Background: each drive wheel of a 32 kg indoor robot needs a shaft that carries the weight, so that the gearmotor only supplies torque. 200 a year.

Positions run outward from the inner bearing's inner face:
- Two 608 bearings (8 x 22 x 7 mm) at 0 to 7 and 12 to 19 mm. Their inner rings turn with the shaft and must not creep.
- Coupling hub from -15 to -4 mm, bore 8 mm with a 2 mm keyway. It must not slide towards the bearings, whose housing narrows from 22 to 19 mm inside at -2 mm.
- Wheel hub from 24 to 38 mm, bore 8 mm, same keyway.
- Loose spacers fill the gaps between the bearings, and between outer bearing and hub.
- The wheel is dished: its 157 N acts at -2 mm.
- Torque up to 3.6 N m, both ways.
- The wheel hub must come off with hand tools and sit without play.

One nut can remove all the play if everything stacks against one shoulder. The shoulder is 11.5 mm across, from -4 to 0 mm. Its inner side stops the coupling, and its outer side takes the inner rings, spacers and wheel hub. The 8 mm seat ends 0.5 mm short of the hub's outer face, so the M6 nut clamps the hub and not the shaft.

The bearing journal is 8.004 mm, tight in the turning rings. The rest is 7.98 mm, so the hubs slide on.

The weakest place is the key seat just inside the wheel hub: 157 N x 27.5 mm = 4.3 N m on about 43 mm³ gives 100 MPa. The torque of 3.6 N m adds 39 MPa of shear there, together 121 MPa. Stainless 303 yields at about 240 and turns well. But the bending reverses at every turn of the wheel, so fatigue decides: the end of the key seat raises the 100 MPa about 1.6 times, to 160, and machined 303 endures about 200. It holds, with only a quarter to spare.

Each end has a 2 x 10 mm key seat, 1.2 mm deep. At 3.6 N m the key carries 900 N, or about 94 MPa on the shaft. A 1.6 mm relief ends the thread.

The part in OpenSCAD (millimetres):

```openscad
// Axle. The nut on its end clamps hub, spacers and both inner rings against the shoulder.
// z runs outward from the gearhead's face; the inner bearing's inner face, the brief's zero, is at z = 36.

$fn = 96;

SHAFT_D = 8;
SHAFT_L = 13;
SHAFT_FIT = SHAFT_D - 0.02;
COUPLING_HUB = 11;
SPIDER_L = 8;
BEARING_W = 7;
BEARING_Z = 36;
BEARING_GAP = 5;
JOURNAL_D = 8.004;
CLIP_Z = BEARING_Z + 2 * BEARING_W + BEARING_GAP;
AXLE_Z = SHAFT_L + SPIDER_L;
SHOULDER_D = 11.5;
SHOULDER_Z = AXLE_Z + COUPLING_HUB;  // the coupling's hub stops on the axle's shoulder, 2 short of the housing
HUB_Z = CLIP_Z + BEARING_GAP;
HUB_END = 74;
SEAT_END = HUB_END - 0.5;
AXLE_END = HUB_END + 10.5;
RELIEF = [4.6, 1.6];  // the relief is that of an M6 thread
THREAD_D = 6;
SEAT_CHAMFER = 0.4;
THREAD_CHAMFER = 0.7;
KEY = [2, 10];
KEY_SUNK = 1.2;
AXLE_KEYS = [AXLE_Z + COUPLING_HUB / 2, HUB_Z + 6.5];


// Places its children at the middle of a key's underside, on a shaft along z.
module key_seat(z) {
    translate([SHAFT_D / 2 - KEY_SUNK, 0, z])
        rotate([90, 0, 90])
            children();
}

module key_outline() {
    hull()
        for (side = [-1, 1])
            translate([0, side * (KEY[1] - KEY[0]) / 2])
                circle(d = KEY[0]);
}

// Half of the axle's section: radius, height.
module axle_profile() {
    polygon([
        [0, AXLE_Z],
        [SHAFT_FIT / 2 - SEAT_CHAMFER, AXLE_Z],
        [SHAFT_FIT / 2, AXLE_Z + SEAT_CHAMFER],
        [SHAFT_FIT / 2, SHOULDER_Z],
        [SHOULDER_D / 2, SHOULDER_Z],
        [SHOULDER_D / 2, BEARING_Z],
        [JOURNAL_D / 2, BEARING_Z],
        [JOURNAL_D / 2, CLIP_Z],
        [SHAFT_FIT / 2, CLIP_Z],
        [SHAFT_FIT / 2, SEAT_END - SEAT_CHAMFER],
        [SHAFT_FIT / 2 - SEAT_CHAMFER, SEAT_END],
        [RELIEF[0] / 2, SEAT_END],
        [RELIEF[0] / 2, SEAT_END + RELIEF[1]],
        [THREAD_D / 2, SEAT_END + RELIEF[1]],
        [THREAD_D / 2, AXLE_END - THREAD_CHAMFER],
        [THREAD_D / 2 - THREAD_CHAMFER, AXLE_END],
        [0, AXLE_END]
    ]);
}

module axle() {
    difference() {
        rotate_extrude()
            axle_profile();
        for (z = AXLE_KEYS)
            key_seat(z)
                linear_extrude(height = KEY[0])
                    key_outline();
    }
}

axle();
```
